- The same pin is used at both ends of the hydraulic cylinder that moves a 1:14 excavator's stick.
- Foot end: two 3 mm lugs, 29 mm over their outer faces, hold the cylinder's brass cap, 22 mm wide.
- Rod end: two plates with welded rings, 30 mm over the outer faces and 5 mm thick a side, hold a brass eye 16 mm wide.
- All holes are 8 mm.
- The cylinder pushes with 763 N and swings slowly; the brass turns on the pin.
- At the foot, pipes run along both sides, 18 mm from the middle. Their tops are 3 mm below the pin's axis. They are fitted after the pin.
- The pin is kept in place by a 12 mm washer and an M3 screw at one end.
- Soil and damp reach it.
- Yearly need: 200.

The rod end is the harder place. Each side takes 381 N, with 8.5 mm between the middle of the support and the middle of the load on that half: 3.2 N·m, or about 65 MPa in an 8 mm pin. Strength is ample, so wear decides. I turn the pin from 42CrMo4 and nickel-plate it, which gives the brass a harder partner and keeps rust off.

The shank is 7.96 mm, an easy fit in the holes. It is 30.2 mm long under the head, so the washer tightens on the pin's end and leaves 0.2 mm of end play at the wider fork.

The head is 12 mm across and only 1.5 mm thick. At the foot the pin has 1.2 mm of end play, so the head can end 17.2 mm from the middle, 0.8 mm short of the pipes. The shank reaches 1 mm below the pipes' tops, so this pin comes out only once the pipes on the head's side are off. The other end has a short taper to find the holes and an M3 thread 5.5 mm deep.

CAD program (OpenSCAD, mm):

```openscad
// Pin 8x30.

$fn = 96;

eps = 0.01;

d = 8;
length = 30;
PITCH = 0.5;      // ISO metric coarse, M3
PIN_HEAD = 1.5;   // head of a pivot pin
PIN_END = 0.2;    // its end play
PIN_SCREW = 3;    // its screw

// A hole from the origin up along z; a blind one ends in the drill's point.
module drill(d, depth, blind = false) {
    translate([0, 0, -eps])
        cylinder(d = d, h = depth + eps);
    if (blind)
        rotate_extrude()
            polygon([[0, -eps], [d / 2, -eps], [d / 2, depth], [0, depth + 0.3 * d]]);
}

// Blind tapped hole; the core is drilled three pitches deeper.
module tap(d, depth) {
    drill(d, depth);
    drill(d - PITCH, depth + 3 * PITCH, blind = true);
}

// The head bears on z = 0.
module pivot_pin(d, length) {
    r = d / 2 - 0.02;
    end = -length - PIN_END;

    difference() {
        rotate_extrude()
            polygon([
                [0, end],
                [r - 0.3, end],
                [r, end + 0.5],
                [r, 0],
                [0.75 * d, 0],
                [0.75 * d, PIN_HEAD - 0.4],
                [0.75 * d - 0.4, PIN_HEAD],
                [0, PIN_HEAD]
            ]);
        translate([0, 0, end])
            tap(PIN_SCREW, 5.5);
    }
}

pivot_pin(d, length);
```
